- Job: the front half of a toy robot's head. It frames a printed tin face and closes the head.
- Datum: the seam plane, the robot's middle, and the height of the ear axis.
- Rear half of the head: ends at the seam, 32.6 mm wide, crown 14 mm up with a 1.2 mm radius at its two corners, edge 1.2 mm thick. It carries half of each round ear (9.7 mm radius at the foot, 3.9 mm proud) and five crown ribs at 4.35 mm pitch, 1.7 mm high. All must run on.
- Ribs of the rear half reach 5.25 mm forward at heights −10.8 and +7.5. Their outer edges are 15.0 mm from the middle at the seam, 14.6 mm at the front.
- Face plate: 29 mm wide, from −17.5 to +12.2, 0.2 mm thick; front face 5.5 mm ahead of the seam; the print to show is 20 mm wide, from −13.6 to +8.7.
- Tin shoulders below: height −16.9 at the seam, falling 10° forward.
- A child may pull with 67 N. Indoor use.
- 100,000 a year.

The face has to sit deep and the outside has to run on from the rear half, so I mould the piece in impact polystyrene and draw it front to back. The sides close in by 4.3° toward the front, which is ample draft. The crown's corners have a 0.8 mm radius, because the visor's nose, which is itself rounded to 1.0 mm, leaves no room for the 1.2 mm of the rear half. At 0.8 mm each corner would stand 0.17 mm proud at the seam, so there they are rounded to 1.2 mm. This runs out into the 0.8 mm within 3 mm, and keeps 1° of draft.

The wall is 1.2 mm, to meet the rear edge squarely. That edge is also the cement joint: about 94 mm round the sides and crown × 1.2 mm = 113 mm². A pull of 67 N puts 0.6 MPa on it, so no clips are needed. The inner walls slide over the ribs with 0.1 mm to spare, which centres the head while the cement sets.

A tunnel with a 1.1 mm wall runs back from the cheeks to the face plate and holds it against the ribs behind. It flares by up to 0.5 mm a side toward the front, to release from the mould. A visor above and a chin ledge below frame the face. The lower edge follows the tin shoulders with a gap of 0.1 mm.

The model, in CadQuery:

```python
"""Head front. The origin is in the seam plane, on the robot's middle and 87.3 mm below the ear axis; z is up and the face looks toward -y."""

from math import radians, tan
import cadquery as cq


def slope(angle):
    return tan(radians(angle))


WALL = 1.2
EDGE_R = 1.2  # of the crown's corners at the seam, as on the rear half
HEAD_HALF, HEAD_DRAFT = 16.3, 4.3
HEAD_BACK = 18.4
CROWN = [(0, 101.3), (9.5, 100), (HEAD_BACK, 97.8)]
BROW = [CROWN[0], (-9, 100.8), (-18.3, 99.9)]
VISOR_UNDER = (-18.5, 97.9)
VISOR_CORE = -16.1
CHEEK_Y, CHIN_Y = -12.8, -20
FACE_Y, FACE_HALF, FACE_Z = -5.5, 10, (73.7, 96)
EAR_Z, EAR_R, EAR_HIGH = 87.3, (9.7, 7.2, 5), (2.7, 3.9)  # foot, cushion and button
CROWN_RIBS, CROWN_PITCH, CROWN_RIB_HIGH, CROWN_RIB_ENDS = 5, 4.35, 1.7, (10.2, -14.5)
CHEST_LINE = [(-27.6, 1.5), (-27.6, 8.5), (-23.8, 29.5), (-27.3, 65.5), (-0.1, 70.4)]  # side view of the tin chest's outer face; the last stretch is the shoulders


def both_sides(points):
    """A symmetric outline from its right half."""
    return points + [(-a, b) for a, b in reversed(points)]


def section(points, y):
    """A symmetric outline standing across the head at y."""
    return cq.Wire.makePolygon([cq.Vector(x, y, z) for x, z in both_sides(points)], close=True)


def head_x(y):
    return HEAD_HALF - abs(y) * slope(HEAD_DRAFT)


def shoulder_z(y):
    """The printed face of the tin shoulders."""
    (y0, z0), (y1, z1) = CHEST_LINE[-2:]
    return z0 + (z1 - z0) * (y - y0) / (y1 - y0)


def ear_form(inset, way):
    """Half of each ear: a cushion with a button on it. way is 1 behind the seam and -1 in front of it."""
    (foot, cushion, button), (low, high) = EAR_R, EAR_HIGH
    # local x is up, local y points out of the head's wall
    ear = cq.Workplane(cq.Plane((HEAD_HALF, 0, EAR_Z), (0, 0, 1), (-way * slope(HEAD_DRAFT), 1, 0)))
    if inset:
        ear = ear.polyline([(0, -2), (cushion - inset / 2, -2), (cushion - inset, low - inset), (0, low - inset)]).close()
    else:
        ear = (
            ear.moveTo(foot, 0)
            .threePointArc((foot - 0.9, 0.7 * low), (cushion, low))
            .lineTo(button, low)
            .lineTo(button - 0.1, high)
            .lineTo(0, high)
            .lineTo(0, -1)
            .lineTo(foot, -1)
            .close()
        )
    half_space = cq.Workplane("XY").box(100, 50, 300).translate((0, way * 25, 0))
    return ear.revolve(360, (0, 0, 0), (0, 1, 0)).intersect(half_space).mirror("YZ", union=True)


def crown_ribs(line, end):
    """The five ribs on one half of the crown, from the seam to their rounded ends."""
    way = 1 if end > 0 else -1
    sections = []
    for y, high, wide in ((0, 1, 2.7), (end - 1.4 * way, 1, 2.4), (end - 0.5 * way, 0.75, 2.2), (end, 0.1, 1.9)):
        crown_z = line[0][1] + (line[1][1] - line[0][1]) * y / line[1][0]
        top = crown_z + high * CROWN_RIB_HIGH
        sections.append(section([(wide / 2 + 0.1, crown_z - 0.6), (wide / 2 - 0.15, top - 0.35), (wide / 2 - 0.5, top)], y))
    rib = cq.Solid.makeLoft(sections, True)
    return cq.Workplane("XY").rarray(CROWN_PITCH, 1, CROWN_RIBS, 1).eachpoint(lambda loc: rib.moved(loc))


def chin_z(y):
    """The hood's lower edge follows the tin shoulders."""
    return shoulder_z(y) + 0.1


def hood_form(inset):
    """The front half of the head with its visor and chin, running out below; with an inset, the room inside."""
    sill, lintel = FACE_Z[0] - 0.2, FACE_Z[1] + 0.5
    side = cq.Workplane("YZ", origin=(-20, 0, 0))
    start, middle, tip = [(y, z - inset) for y, z in BROW]
    brow = side.moveTo(*start).threePointArc(middle, tip)
    if inset:
        form = brow.lineTo(CHIN_Y, tip[1]).lineTo(CHIN_Y, 60).lineTo(0, 60).close().extrude(40)
        visor = [(CHEEK_Y + inset, lintel + inset - 0.1), (VISOR_CORE + inset, lintel + inset + 0.4), (VISOR_CORE + inset, 105)]
        chin = [(CHIN_Y + inset, 55), (CHIN_Y + inset, sill - 0.2 - inset), (CHEEK_Y + inset, sill - inset)]
        front = cq.Workplane("YZ", origin=(-20, 0, 0)).polyline(visor + [(-25, 105), (-25, 55)] + chin).close().extrude(40)
        form = form.cut(front)
    else:
        form = (
            brow.tangentArcPoint(VISOR_UNDER, relative=False)
            .lineTo(CHEEK_Y, lintel)
            .lineTo(CHEEK_Y, sill)
            .lineTo(CHIN_Y, sill - 0.2)
            .lineTo(CHIN_Y, 60)
            .lineTo(0, 60)
            .close()
            .extrude(40)
            .edges(cq.selectors.NearestToPointSelector((0, CHIN_Y, sill - 0.2)))
            .fillet(1)
        )
    plan = both_sides([(head_x(-25) - inset, -25), (HEAD_HALF - inset, 0)])
    form = form.intersect(cq.Workplane("XY").polyline(plan).close().extrude(110))
    if not inset:
        form = (
            form.faces("<X or >X")
            .edges()
            .filter(lambda edge: edge.Center().y < -1 and edge.Center().z > 61)
            .fillet(0.8)
        )
        # trims the crown's corners to the rear half's radius at the seam; the head narrows faster than this, so the cut runs out
        trim = cq.Sketch().rect(2 * HEAD_HALF + 0.02, 60).vertices().fillet(EDGE_R)
        form = form.intersect(
            cq.Workplane("XZ", origin=(0, 0, BROW[0][1] + 0.01 - 30)).placeSketch(trim).extrude(25, taper=1)
        )
    return form


def face_tunnel(grow):
    """The recess in which the face shows; grown, the outside of its wall."""
    low, high = FACE_Z
    sections = []
    for y, flare in ((FACE_Y, 0), (CHEEK_Y + (WALL - 0.2 if grow else -0.01), 1)):
        half = FACE_HALF + 0.5 * flare + grow
        sections.append(section([(half, low - 0.2 * flare - grow), (half, high + 0.5 * flare + grow)], y))
    return cq.Workplane(obj=cq.Solid.makeLoft(sections))


below_chin = (
    cq.Workplane("YZ", origin=(-20, 0, 0))
    .polyline([(-25, 55), (1, 55), (1, chin_z(1)), (-25, chin_z(-25))])
    .close()
    .extrude(40)
)

hood = (
    hood_form(0)
    .union(ear_form(0, -1))
    .union(crown_ribs(BROW, CROWN_RIB_ENDS[1]))
    .cut(hood_form(WALL))
    .cut(ear_form(WALL, -1))
    .union(face_tunnel(1.1))
    .cut(face_tunnel(0))
    .cut(below_chin)
)

result = hood
```
